- Front cross member of a survey cart's bolted top frame; it also takes the thrust of a support leg.
- Datum: the bar's middle; y across the cart. All members meet at one height and are 20 mm deep.
- Side rails: inner faces at y = ±235, each with an M5 clearance hole on the bar's axis.
- Posts below: y = ±55, M5 threads 15 mm deep in their top ends.
- Two bearers butt against the rear face at y = ±205, with M5 threads 15 mm deep in their ends.
- Leg brackets on the rear face: M5 screws at y = ±24 and ±44, to be set during assembly.
- Corner brackets beside the posts: M5 screws into the underside at y = ±25 and ±85.
- A belt cover passes 3 mm above the bar from y = −284 to −183.
- Load: 500 N upward near the middle, 22 mm behind the rear face, carried by the posts.
- Outdoors. 10 a year.

The leg brackets have to be set during assembly, so the bar needs a slot along its rear face. Stock 20 × 20 profile in 6063-T6 brings one on every side, and sawing to length is all the forming it needs.

The length is 470 mm, the distance between the side rails. Both ends are tapped M5 in the profile's core hole, 15 mm deep, for the rails' screws.

Two holes from above at ±55 reach the posts, and two from the front at ±205 reach the bearers. Each is 5.5 mm, with a 9 mm counterbore 7 mm deep. The heads sink 2 mm below the face. Under each head 13 mm of bar remains, so a 25 mm screw enters the thread by 12 mm.

The leg's 500 N acts between posts 110 mm apart. As a central load that is 500 × 110 / 4 = 13.8 N m, and the short span keeps it that low. The thrust also stands 32 mm behind the bar's axis, which adds a twist of 500 × 32 = 16 N m. The posts' screws hold it: about the posts' front edges they pull with 500 × 42 / 10 = 2100 N, or 1050 N each, which an M5 screw bears easily, even without the corner brackets' help.

The model, in build123d:

```python
"""Top front bar. It lies along x, which is the brief's y; its rear face looks toward +Y and its front face toward -Y."""

from build123d import *

CLEAR = {3: 3.4, 4: 4.5, 5: 5.5, 6: 6.6, 8: 9.0}
BAR, HALF = 20, 10
SLOT = [(10, 3), (8, 3), (8, 5.5), (6.6, 5.5), (4, 2.9)]  # one flank: from the centre, across
SINK_DEPTH, BAR_EDGE, BAR_CORE, BAR_SINK, BAR_TAP = 7, 0.6, 4.2, 9, 15
X_REAR, X_MID, X_GUARD, X_FRONT, X_NOSE = -375, -150, -35, 280, 560  # centre lines
X_TOP_END = -400
Y_SPINE, Y_UPPER_POST, Y_INNER, Y_SLIDE, Y_TOP, Y_GUARD = 55, 115, 135, 205, 245, 350
Z_LOW = 110
Z_GUARD = 255
Z_NOSE = 310
Z_DECK = 355
Z_TOP = 620
WING_HOLES = 56
BEAM_Y = (-243, 234)
FOLLOWER_POSTS = 38
CUT = Mode.SUBTRACT
UP, DOWN, FORE, AFT, LEFT, RIGHT = (Vector(v) for v in ((0, 0, 1), (0, 0, -1), (1, 0, 0), (-1, 0, 0), (0, 1, 0), (0, -1, 0)))
SIDES = (-1, 1)


def prism(points, plane, height, mode=Mode.ADD, corner=0):
    """An outline on a plane, extruded along the plane's normal."""
    with BuildSketch(plane, mode=Mode.PRIVATE) as outline:
        Polygon(*points, align=None)
        if corner:
            fillet(outline.vertices(), corner)
    extrude(outline.sketch, amount=height, dir=plane.z_dir, mode=mode)


def rod(d, start, along, length, mode=Mode.ADD):
    with BuildSketch(Plane(start, z_dir=along), mode=Mode.PRIVATE) as disc:
        Circle(d / 2)
    extrude(disc.sketch, amount=length, dir=along, mode=mode)


def holes(d, points, along=UP, depth=60):
    for point in points:
        rod(d, point, along, depth, CUT)


def span(size, middle=0):
    return middle - size / 2, middle + size / 2


def bar_outline():
    side, outline = [(r, -u) for r, u in SLOT] + SLOT[::-1] + [(HALF, HALF - BAR_EDGE), (HALF - BAR_EDGE, HALF)], []
    for _ in range(4):
        outline += side
        side = [(-b, a) for a, b in side]
    return outline


def both(*places):
    return [s * place for place in places for s in SIDES]


BARS = {
    "Under bar": (span(2 * Y_GUARD + BAR), "", {"-Z": both(Y_SPINE, Y_INNER, Y_GUARD)}),
    "Rear under bar": (span(2 * Y_INNER + BAR), "", {"-Z": both(Y_SPINE, Y_INNER)}),
    "Spine rail": ((X_REAR - HALF, X_FRONT + HALF), "", {"-Z": [X_FRONT]}),
    "Lower guard rail": ((X_REAR - HALF, X_GUARD + HALF), "-", {"+Z": [X_GUARD]}),
    "Upper guard rail": ((X_REAR + HALF, X_GUARD + HALF), "-", {"+Z": [X_GUARD]}),
    "Guard bar": ((Y_INNER + HALF, Y_GUARD - HALF), "-+", {}),
    "Guard post": ((Z_LOW + HALF, Z_GUARD - HALF), "", {}),
    "Rear post": ((Z_LOW + HALF, Z_DECK - HALF), "+", {"+Z": [Z_GUARD]}),
    "Cross bar": ((Y_INNER - HALF, Y_GUARD + HALF), "", {"+Z": [Y_INNER, Y_GUARD]}),
    "Deck rear bar": (span(2 * Y_GUARD + BAR), "", {"+Z": both(Y_INNER, Y_GUARD), "-Z": both(Y_UPPER_POST), "+Y": both(Y_TOP)}),
    "Deck rail": ((X_REAR + HALF, X_MID + HALF), "-", {"-Z": [X_MID]}),
    "Deck front bar": (span(2 * Y_TOP - BAR), "", {}),
    "Upper post": ((Z_DECK + HALF, Z_TOP - HALF), "-+", {}),
    "Front post": ((Z_LOW + HALF, Z_TOP - HALF), "-+", {"+Z": [Z_NOSE]}),
    "Outrigger rail": ((X_FRONT + HALF, X_NOSE + HALF), "-", {"+Z": [X_NOSE]}),
    "Outrigger bar": (span(2 * Y_SPINE - BAR), "-+", {}),
    "Top rail": ((X_TOP_END, X_FRONT + HALF), "", {"+Z": [X_REAR, X_FRONT]}),
    "Top front bar": (span(2 * Y_TOP - BAR), "-+", {"+Z": both(Y_SPINE), "-Y": both(Y_SLIDE)}),
    "Top rear bar": (span(2 * Y_TOP - BAR), "-+", {"+Z": both(Y_UPPER_POST), "+Y": both(Y_SLIDE)}),
    "Slide bearer": ((X_REAR + HALF, X_FRONT - HALF), "-+", {}),
    "Table beam": (BEAM_Y, "", {"+Z": [*span(WING_HOLES, -Y_SLIDE), *span(FOLLOWER_POSTS, Y_SLIDE)]}),
}
FACES = {"+Z": UP, "-Z": DOWN, "+Y": LEFT, "-Y": RIGHT}


def profile(start, end):
    prism(bar_outline(), Plane.YZ.offset(start), end - start)
    rod(BAR_CORE, (start, 0, 0), FORE, end - start, CUT)


name = "Top front bar"

(start, end), taps, sinks = BARS[name]
with BuildPart() as part:
    profile(start, end)
    for tap in taps:
        holes(5, [(end if tap == "+" else start, 0, 0)], AFT if tap == "+" else FORE, BAR_TAP)
    for face, places in sinks.items():
        mouths = [FACES[face] * HALF + FORE * x for x in places]
        holes(CLEAR[5], mouths, -FACES[face], BAR)
        holes(BAR_SINK, mouths, -FACES[face], SINK_DEPTH)

result = part.part
```
